- Holds an aiming camera on the base plate of a laser scanner. 160 a year.
- Datum: the plane of the camera's back, at base level, under the lens axis.
- The lens axis is level and 42 mm above the base.
- Camera: 40 x 40 mm, 70 g, with two M4 threads in its back, 14 mm to each side of the axis and 9 mm deep.
- The base has M4 threads 16 mm behind the datum, 14 mm to each side.
- A cover stands 34.5 mm behind the datum.
- The picture guides the beam, so the camera must not shake when the machine drives.

An angle of 3 mm sheet does this with one bend. I use 5052-H32, which bends over a 3 mm inner radius without cracking.

The upright is 42 mm wide and 62 mm high, level with the camera's top. It bends together with the 12.5 mm of foot in front of the screw heads, which gives about 140 N/mm at lens height, so three times the camera's weight, 2 N, moves it by about 0.014 mm. The tilt counts for more: 0.0004 rad shifts the picture by about 0.6 mm on the soil, which the camera sees through the mirrors from 1.4 m away. That is less than half the width of the laser's spot there, about 1.5 mm, so the sheet is stiff enough.

The foot runs 24 mm backward, away from the lens, and ends 10.5 mm short of the cover. Its holes sit 16 mm back, where a screw head clears the bend and a key can come straight down. All four holes are 4.5 mm, which leaves a little play for setting the camera before tightening. M4 x 10 screws enter the camera by 7 mm, short of the thread's end.

The part in CadQuery (millimetres):

```python
"""Camera bracket."""

import cadquery as cq

CLEAR = {3: 3.4, 4: 4.5, 5: 5.5, 6: 6.6, 8: 9, 10: 11, 12: 13.5, 16: 17.5}
SIDES = (-1, 1)
BRACKET_T = 3
BEAM_H = 42
EYE_SCREWS = 14  # the aiming camera's back

EYE_FEET = [(s * EYE_SCREWS, 16) for s in SIDES]

bracket = (
    cq.Workplane("YZ")
    .polyline([
        (0, BEAM_H + 20),
        (0, 0),
        (24, 0),
        (24, BRACKET_T),
        (BRACKET_T, BRACKET_T),
        (BRACKET_T, BEAM_H + 20),
    ])
    .close()
    .extrude(21, both=True)
)
bracket = bracket.edges(cq.selectors.NearestToPointSelector((0, BRACKET_T, BRACKET_T))).fillet(BRACKET_T)
bracket = bracket.edges("|X and <Y and <Z").fillet(2 * BRACKET_T)

bracket = bracket.cut(
    cq.Workplane("XZ")
    .pushPoints([(s * EYE_SCREWS, BEAM_H) for s in SIDES])
    .circle(CLEAR[4] / 2)
    .extrude(-BRACKET_T)
)
bracket = bracket.cut(
    cq.Workplane("XY")
    .pushPoints(EYE_FEET)
    .circle(CLEAR[4] / 2)
    .extrude(BRACKET_T)
)

result = bracket
```
